This rail closes the top of a production cell's cabin along one end wall. Forty are needed a year.

Measure from the rail's lower inside edge, at its front end.

- It fits between two corner brackets whose faces are 1,410 mm apart.
- Each bracket is held by two M8 screws along the rail. They stand 67.5 mm out and 22.5 mm up, and 22.5 mm out and 67.5 mm up.
- The brackets are 90 mm wide and high, with an outer radius of 80 mm that the rail continues.
- A conveyor hanger pulls down with 190 N, 352.5 mm from the front end. Its connector needs a T-slot for slot-8 fittings in the underside, 22.5 mm from the inside face.
- Cable clips go on the inside face, anywhere along a line 22.5 mm up.
- Indoor use. Fitters must be able to add equipment later without drilling.

A constant section with slots and screw holes along its whole length is what an extruded profile gives, so the rail is a 1,410 mm length of anodised 6063-T6, sawn square at both ends. At 40 a year only a catalogue profile makes sense.

The section is 90 × 90 mm with one corner rounded to 80 mm, which carries on the brackets' outline. The two flat faces, turned inward and down, have two T-slots each on a 45 mm pitch. These take the hanger and the clips where the brief wants them, and later additions anywhere.

Three 7.4 mm cores run through the bar. Self-forming M8 screws press their own thread, without chips, into the two that line up with the bracket, so the ends need no machining. The rounded side has no slot, and a 2.2 mm skin closes it.

The model, in CadQuery:

```python
"""Top rail long.

It lies along z about its middle, with its ends at z = -705 and 705. x points out of the cabin and y up; the lower inside edge is x = y = -45.
"""

import math
import cadquery as cq

GRID = 45
HALF = GRID / 2
SLOT_W, LIP, SLOT_IN, SLOT_DEPTH, SLOT_BEVEL = 8.4, 4.5, 21, 13, 2.8
CORE_D, SKIN, EDGE_R, CORNER_VOID = 7.4, 2.2, 1, 7.6
ROUND_R = 80  # outer radius of posts and top rails
CELL_X = 1590
OUT_X = CELL_X / 2
POST_X = OUT_X - GRID
IN_X = POST_X - GRID
SIDES = (-1, 1)

VOID_IN = SKIN + CORNER_VOID / 2
WEB, WEB_KNEE, BOSS, BOSS_KNEE = HALF - SLOT_IN / 2 - SKIN, 11.4, 15.5, 5.7
HOLLOW = [(WEB, GRID - SKIN), (WEB, HALF + WEB_KNEE), (BOSS, HALF + BOSS_KNEE), (BOSS, HALF - 3)]  # an eighth of the hollow of a 90 profile
QUARTER = HOLLOW + [(v, u) for u, v in HOLLOW[::-1]]

ROUND_CORES = [(HALF, -HALF), (-HALF, HALF), (-HALF, -HALF)]

length = 2 * IN_X
end = cq.Workplane("XY", origin=(0, 0, -length / 2))

# T-slots in the two flat sides
half = [
    (0, SLOT_W / 2),
    (LIP, SLOT_W / 2),
    (LIP, SLOT_IN / 2),
    (SLOT_DEPTH - SLOT_BEVEL, SLOT_IN / 2),
    (SLOT_DEPTH, SLOT_IN / 2 - SLOT_BEVEL),
]
slot = half + [(a, -b) for a, b in half[::-1]]
slots = end
for b in SIDES:
    mouth = [(u - GRID, v + b * HALF) for u, v in slot]
    slots = slots.polyline(mouth).close()
    slots = slots.polyline([(v, u) for u, v in mouth]).close()
slots = slots.extrude(length)

corner_voids = (
    end.pushPoints([(u * (GRID - VOID_IN) / HALF, v * (GRID - VOID_IN) / HALF) for u, v in ROUND_CORES])
    .rect(CORNER_VOID, CORNER_VOID)
    .extrude(length)
)

# Middle hollow, with a skin of even thickness under the round
centre, lip = GRID - ROUND_R, HALF + SLOT_IN / 2
reach = centre + math.sqrt((ROUND_R - SKIN) ** 2 - (lip + centre) ** 2)
boss = [(u, -v) for u, v in QUARTER[:5]] + [
    (HALF + 3, -BOSS),
    (GRID - BOSS, 3 - HALF),
    (GRID - BOSS, -HALF - BOSS_KNEE),
    (lip + 1.3, -lip),
    (reach, -lip),
]
crown = centre + (ROUND_R - SKIN) / math.sqrt(2)
hollow = (
    end.polyline([(v, u) for u, v in boss[::-1]] + [(-u, -v) for u, v in QUARTER[::-1]] + boss)
    .threePointArc((crown, crown), boss[-1][::-1])
    .close()
    .extrude(length)
)

cores = end.pushPoints(ROUND_CORES).circle(CORE_D / 2).extrude(length)

result = (
    cq.Workplane("XY")
    .box(2 * GRID, 2 * GRID, length)
    .edges("|Z and (<X or <Y)")
    .fillet(EDGE_R)
    .edges("|Z")
    .edges(">X and >Y")
    .fillet(ROUND_R)
    .cut(slots)
    .cut(corner_voids)
    .cut(hollow)
    .cut(cores)
)
```
